In a 240 bar gas regulator, a spring-closed steel poppet shuts upward against this seat.

- It sits in a steel pocket 12 mm in diameter. The flat floor has a 3.6 mm outlet hole in its centre.
- From below, a steel sleeve with an 8 mm bore and 11.9 mm outside diameter is forced up to 9 mm from that floor. It must clamp the seat gas-tight.
- The poppet has a 6.5 mm head with three flats for the gas, a 110 degree cone and a 1.6 mm stem that passes up through the seat. The seat guides the head over a 0.75 mm stroke, with no metal rubbing on metal.
- Free area past the stem: at least 5 mm².
- Gas force on the closed poppet: at most 170 N at 240 bar. Proof pressure is 360 bar.
- Nitrogen, argon, hydrogen, silane and vacuum; no rubber or grease.
- -20 to +65 °C.
- Replaceable in a workshop; 3,000 a year.

With rubber excluded, the sealing edge has to be a firm plastic. PCTFE also lets the steel head slide without grease. The seat is turned from rod, with guide and edge cut in one chucking so that they share an axis.

The bore is 3 mm. Less the stem, that leaves 7.07 - 2.01 = 5.06 mm², and 24 MPa on 7.07 mm² gives 170 N. Both limits are met with almost nothing to spare.

The poppet's 110 degree cone touches only the bore's edge, because the seat opens behind it at 118 degrees. If the edge yields, that cone comes into contact and backs it.

As turned, the foot is 11.8 mm across with a rim 0.35 mm proud. The sleeve crushes the rim flat, and its plastic fills the play round the foot. The seat is 9.04 mm high in a 9 mm space, so its top is squeezed as well.

Crushing narrows the guide, so it is turned to 6.9 mm and ends at 6.8, which leaves the head 0.3 mm of play.

The model, in FreeCAD:

```python
"""Seat. It is turned with a proud rim; the sleeve crushes that flat, and the seat then fills its pocket.

z = 0 is the sleeve's face, and z runs up to the pocket's floor at 9.
Drawn here as crushed; crushed = False gives the seat as it is turned.
"""

import FreeCAD as App
import Part
from FreeCAD import Vector
from math import radians, tan

EDGE = 0.4
SEAT_D = 12
SEAT_H = 9
SEAT_SQUEEZE = 0.04
SEAT_BORE, SEAT_EDGE, SEAT_ANGLE, GUIDE_D = 3, 7, 118, 6.8  # sealing edge, the cone that backs it, and the poppet's guide
SEAT_PLAY, PLAY_H, RIM_BORE, RIM_H, GUIDE_TURNED = 0.2, 3, 10, 0.35, 6.9  # the seat as turned: crushing and warmth narrow its guide
SEAT_SLOPE = 1 / tan(radians(SEAT_ANGLE / 2))


def rod(d, z0, z1):
    """A round step on the axis."""
    return Part.makeCylinder(d / 2, z1 - z0, Vector(0, 0, z0))


def taper(d0, d1, z0, z1):
    return Part.makeCone(d0 / 2, d1 / 2, z1 - z0, Vector(0, 0, z0))


def rims(shape, *places):
    """The round edges at each (diameter, z)."""
    rounds = [e for e in shape.Edges if isinstance(e.Curve, Part.Circle)]
    return [e for e in rounds for d, z in places
            if abs(2 * e.Curve.Radius - d) < 1e-3 and abs(e.Curve.Center.z - z) < 1e-3]


crushed = True

d, foot, guide_d = (SEAT_D, 0, GUIDE_D) if crushed else (SEAT_D - SEAT_PLAY, -RIM_H, GUIDE_TURNED)
top, guide = SEAT_H + SEAT_SQUEEZE, SEAT_EDGE - (guide_d - SEAT_BORE) / 2 * SEAT_SLOPE
seat = rod(d, foot, PLAY_H)
if not crushed:
    seat = seat.fuse(taper(d, SEAT_D, PLAY_H - EDGE, PLAY_H))
    seat = seat.cut(rod(RIM_BORE, -RIM_H, 0))
seat = seat.fuse(rod(SEAT_D, PLAY_H, top))
seat = seat.cut(rod(guide_d, 0, guide))
seat = seat.cut(taper(guide_d, SEAT_BORE, guide, SEAT_EDGE))
seat = seat.cut(rod(SEAT_BORE, SEAT_EDGE, top)).removeSplitter()
seat = seat.makeChamfer(EDGE / 2, rims(seat, (SEAT_D, top), (guide_d, 0)))

result = seat
Part.show(result)
```
